A box on a robot's arm houses the vacuum unit and a small circuit board. Design its lower half; a separate cover of 1.5 mm sheet, 196 × 104 × 74 mm outside, brings top and long sides. Its M3 screws sit at x = ±88, at heights of 11 and 63 on the side toward -y, and of 55 on the side toward +y. Datum: the box's middle, on the arm's top face, x to the rear.
- Arm, 100 mm wide: M4 threads at x = 3 and 38, y = ±40, and for an earth terminal at (28, -22); cable window 60 × 40 at (-54, 24).
- Vacuum unit, 64 × 28 × 48 high, at (-48, -24), with M3 screws at x = -87 and -9.
- Board, 56 × 48, at (62, -12), on four standoffs spaced 48 × 40.
- Tools reach through to screws at (-2, 0) and (28, 0), heads 8.5 mm, and to a sensor nut at (53, 24.5) by a socket 18 mm across.
- A cable chain 46 mm wide arrives centred on y = 119, with M4 threads at x = -42, y = 107 and 131.
- Spare ways for two tool lines at the front.
- Stops from 2 m/s in 30 mm.
- 300 a year.

An end stop means 2² / (2 × 0.03) = 67 m/s², but the contents are light: a 0.2 kg vacuum unit pulls with 13 N. Sheet of 1.5 mm is ample, so DC01 is laser-cut, folded and powder coated. A spot 12 mm across round the earth terminal's hole is masked on the floor's top, since powder would insulate the box from its earth.

The floor and two upright ends are one piece, 196 mm long and 72 high, which goes under the cover's top. Each end has two tabs, folded inward by 18 mm, which carry self-clinching M3 nuts for the cover. The cover's inside is 72.5 mm high and 101 wide; ends and tabs that filled it would leave no room for some 0.1 mm of powder on each face. So there is a gap of 0.5 mm above the ends and beside each tab, which makes the tray 100 mm wide across its tabs. Powder on both parts takes 0.2 mm of each gap, and 0.3 mm is left for the folds' tolerance. With the long sides open, a fitter can reach everything inside.

The floor runs out sideways as a ledge 100 mm long, to y = 142, so the chain is screwed to the tray itself.

Holes of 9.5 and 20 mm let tools through to the screws and sensor below. The cable opening is 56 × 36 mm, smaller than the arm's window, so a grommet in it keeps the lines off both edges. At the front are a 12 mm hole and a slot open at the top, into which a finished cable can be laid.

The part in build123d (millimetres):

```python
"""Box tray."""

from build123d import *

UP = (0, 0, 1)
FRONT = (-1, 0, 0)
REAR = (1, 0, 0)
SIDES = (-1, 1)
CLEAR = {3: 3.4, 4: 4.5, 5: 5.5, 6: 6.6, 8: 9, 10: 11}
RECESS = {3: 6, 4: 8, 5: 9.5, 6: 11, 8: 14.5}  # counterbore across
CLINCH = {3: (4.2, 6.3, 1.5), 4: (5.4, 7.9, 2)}  # self-clinching nut: hole, body across, body high
STANDOFF_HOLE = 4.2
SKIN = 1.5
GROMMET = 12
TAB = 7  # from a unit's body to its screw
BOARD_EDGE = 4
CHAIN_END = 15
CHAIN_SCREW = 12
SLIDE_X = 180
BELT_BLOCK_SCREWS = [(-20, 0), (10, 0)]  # reached through box and arm, so the belt is changed with the arm on
SENSOR_AT, SENSOR_WAY = (35, 24.5), 20  # under the arm, counted from SLIDE_X, and the way for its nut's socket
CHAIN_Y = 119
CHAIN_W = 46
CHAIN_ENDS = (-120, 135)
ARM_PORT = (108, 24, 60, 40)  # cable window under the box: x, y, long, wide
BOX_PORT = (56, 36, 4)  # the same in the box's floor, which a grommet lines: long, wide, corner
BOX_X, BOX_L, BOX_W, BOX_H, BOX_TAB = 162, 196, 104, 74, 18
BOX_SCREWS = {j: [(i * 88, z) for i in SIDES for z in heights] for j, heights in zip(SIDES, ((11, 63), (55,)))}  # x, z: two to a tab on the near side, and one on the far side, above the chain
BOX_FLOOR_SCREWS = [(x, side * 40) for x in (165, 200) for side in SIDES]
BOX_PORT_AT, BOX_SLOT_Y, BOX_SLOT_H = (-31, 24), -3, 17  # spare ports for tool lines: a hole at y, z, and a slot from the top
BOX_LEDGE = (100, 200)
BOX_GAP = 0.5  # under the cover's top and inside each of its sides, for powder on both parts and the folds' tolerance
BOX_EARTH = (190, -22)
EJECTOR_AT, EJECTOR_SIZE = (114, -24), (64, 28, 48)
ARM_BOARD_AT, ARM_BOARD = (224, -12), (56, 48)
HIGH = (Align.CENTER, Align.CENTER, Align.MAX)


def at_x(x, points):
    return [(x, y, z) for y, z in points]


def at_y(y, points):
    return [(x, y, z) for x, z in points]


def at_z(z, points):
    return [(x, y, z) for x, y in points]


def shifted(points, du, dv=0):
    return [(u + du, v + dv) for u, v in points]


def corners(du, dv, centre=(0, 0)):
    return [(centre[0] + i * du / 2, centre[1] + j * dv / 2) for i in SIDES for j in SIDES]


def spots(points, way, sink=0, on=Location()):
    """Places whose z points along way, sunk below the points."""
    return [on * Plane(origin=Vector(p) - Vector(way) * sink, z_dir=way).location for p in points]


def slab(xs, ys, zs, mode=Mode.ADD):
    with Locations((sum(xs) / 2, sum(ys) / 2, sum(zs) / 2)):
        Box(abs(xs[1] - xs[0]), abs(ys[1] - ys[0]), abs(zs[1] - zs[0]), mode=mode)


def both(size):
    return -size / 2, size / 2


def drilled(points, way, d, depth):
    with Locations(*spots(points, way)):
        Cylinder(d / 2, depth, align=HIGH, mode=Mode.SUBTRACT)


def window(points, way, along, length, width, radius, depth):
    """A pocket with round corners; a radius of half the width makes it a slot."""
    with BuildSketch(*[Plane(origin=p, x_dir=along, z_dir=way) for p in points]) as shape:
        if 2 * radius >= width:
            SlotOverall(length, width)
        elif radius:
            RectangleRounded(length, width, radius)
        else:
            Rectangle(length, width)
    extrude(shape.sketch, amount=-depth, mode=Mode.SUBTRACT)


def flange(edge, out, up, width, height, t):
    """A right-angled sheet flange, bent at a radius of t. edge: the middle of the flat's edge on its outer face; height counts from that face."""
    with BuildSketch(Plane(origin=edge, x_dir=out, z_dir=Vector(out).cross(Vector(up)))) as section:
        with BuildLine():
            RadiusArc((0, 0), (2 * t, 2 * t), -2 * t)
            Polyline((2 * t, 2 * t), (2 * t, height), (t, height), (t, 2 * t))
            RadiusArc((t, 2 * t), (0, t), t)
            Line((0, t), (0, 0))
        make_face()
    extrude(section.sketch, amount=width / 2, both=True)


def board_screws(size, centre=(0, 0)):
    return corners(size[0] - 2 * BOARD_EDGE, size[1] - 2 * BOARD_EDGE, centre)


def chain_screws(y, along):
    return [(y + side * CHAIN_SCREW, along) for side in SIDES]


CHAIN_FIXED, CHAIN_MOVING = ([(x, y) for y, x in chain_screws(CHAIN_Y, end - CHAIN_END)] for end in CHAIN_ENDS)
EJECTOR_SCREWS = [(EJECTOR_AT[0] + side * (EJECTOR_SIZE[0] / 2 + TAB), EJECTOR_AT[1]) for side in SIDES]

t = SKIN
end, half = BOX_L / 2, BOX_W / 2 - 3 * t - BOX_GAP

def floor(points):
    return at_z(t, shifted(points, -BOX_X))

with BuildPart() as tray:
    slab(both(BOX_L - 4 * t), both(2 * half), (0, t))
    slab([x - BOX_X for x in BOX_LEDGE], (0, CHAIN_Y + CHAIN_W / 2), (0, t))  # ledge for the chain
    for i in SIDES:
        flange((i * (end - 2 * t), 0, 0), (i, 0, 0), UP, 2 * half, BOX_H - t - BOX_GAP, t)
        for j in SIDES:
            flange((i * end, j * half, BOX_H / 2), (0, j, 0), (-i, 0, 0), BOX_H - 10, BOX_TAB, t)
    for j in SIDES:
        drilled(at_y(j * (half + 2 * t), BOX_SCREWS[j]), (0, j, 0), CLINCH[3][0], t)
    drilled(at_x(-end, [BOX_PORT_AT]), FRONT, GROMMET, t)
    window([(-end, BOX_SLOT_Y, BOX_H - t)], FRONT, UP, 2 * BOX_SLOT_H, GROMMET, GROMMET, t)
    drilled(floor(BOX_FLOOR_SCREWS + CHAIN_MOVING + [BOX_EARTH]), UP, CLEAR[4], t)
    drilled(floor(EJECTOR_SCREWS), UP, CLEAR[3], t)
    drilled(floor(board_screws(ARM_BOARD, ARM_BOARD_AT)), UP, STANDOFF_HOLE, t)
    drilled(floor(shifted([SENSOR_AT], SLIDE_X)), UP, SENSOR_WAY, t)
    drilled(floor(shifted(BELT_BLOCK_SCREWS, SLIDE_X)), UP, RECESS[5], t)
    window(floor([ARM_PORT[:2]]), UP, REAR, *BOX_PORT, t)

result = tray.part
```
